People lean on the front of a boring machine's table. This member runs along that edge and carries the worktop there. Sizes along it are from its middle.
- It lies on two legs, which support it from 420 to 590 mm on each side. The table reaches out to 800 mm.
- End plates of the table frame stand 1,584 mm apart, inside to inside, and close it.
- The worktop's underside is 80 mm above the legs.
- Three countersunk M6 screws hold the worktop's front: one in the middle and one 765 mm to each side, 25 mm behind the frame's front. The worktop must lie flat.
- A cross rib meets it in the middle and adds up to 480 N when both boring heads stall.
- Allow 500 N of leaning anywhere.
- Quantity: 300 a year.

The worst place is the middle of the 840 mm between the legs, with someone leaning there while both heads stall: (500 + 480) × 840 / 4 = 206 N m.

I take stock rectangular tube in S235, 80 x 50 x 2.5 mm, set upright. It fills the height between legs and worktop without packing. At the middle screw hole its section modulus is about 11,900 mm³, so the steel sees 17 MPa. It sags about 0.1 mm. Beyond the legs, 500 N at the table's end gives 500 × 210 = 105 N m, which is less.

The tube is sawn to 1,584 mm, drilled, welded into the frame and powder coated. Nobody can reach inside it with a nut, and its wall would give M6 only 2.5 turns. The three 9 mm holes therefore take rivet nuts. They are countersunk to 11 mm, so the nuts' heads sink in and the worktop lies flat.

The part in build123d (millimetres):

```python
"""Front tube."""

from build123d import *

BASE_W = 1180
TABLE_W = 1600
FRAME_H = 80
TUBE_W, TUBE_T, TUBE_R = 50, 2.5, 4
END_T = 8
FRAME_IN = TABLE_W - 2 * END_T
RIB_IN = 15
RIB_X = [k * (BASE_W / 2 - RIB_IN) for k in (-1, 0, 1)]
TOP_SCREW_X, TOP_SCREW_Y = 765, 468
TOP_SCREWS = [(i * TOP_SCREW_X, TUBE_W / 2) for i in (-1, 0, 1)] + [(x, TOP_SCREW_Y) for x in RIB_X]
RIVET_NUT_D = 9
RIVET_NUT_HEAD = 11
X, Y, Z = Vector(1, 0, 0), Vector(0, 1, 0), Vector(0, 0, 1)
CUT = Mode.SUBTRACT
STANDING = (Align.CENTER, Align.CENTER, Align.MIN)


def at(point, way=Z):
    """A place whose z axis points along way."""
    return Plane(origin=point, x_dir=Y if abs(Vector(way).X) > 0.9 else X, z_dir=way).location


def boss(d, points, way, length, mode=Mode.ADD):
    with Locations(*[at(p, way) for p in points]):
        Cylinder(d / 2, length, align=STANDING, mode=mode)


def drill(d, points, way, depth):
    boss(d, points, way, depth, CUT)


def rivet_nut_seats(points):
    """Countersunk holes down through a tube's wall."""
    drill(RIVET_NUT_D, points, -Z, TUBE_T)
    with Locations(*[at(p, -Z) for p in points]):
        Cone(RIVET_NUT_HEAD / 2, RIVET_NUT_D / 2, (RIVET_NUT_HEAD - RIVET_NUT_D) / 2, align=STANDING, mode=CUT)


def pad(w, h, r, centre, plane, length, mode=Mode.ADD):
    """A rounded rectangle, raised or sunk."""
    with BuildSketch(plane) as face, Locations(centre):
        RectangleRounded(w, h, r)
    extrude(face.sketch, length, mode=mode)


def box_tube(w, h, t, r, centre, plane, length):
    pad(w, h, r, centre, plane, length)
    pad(w - 2 * t, h - 2 * t, r - t, centre, plane, length, CUT)


with BuildPart() as p:
    box_tube(TUBE_W, FRAME_H, TUBE_T, TUBE_R, (0, 0), Plane.YZ.offset(-FRAME_IN / 2), FRAME_IN)
    rivet_nut_seats([(x, 0, FRAME_H / 2) for x, _ in TOP_SCREWS[:3]])

result = p.part
```
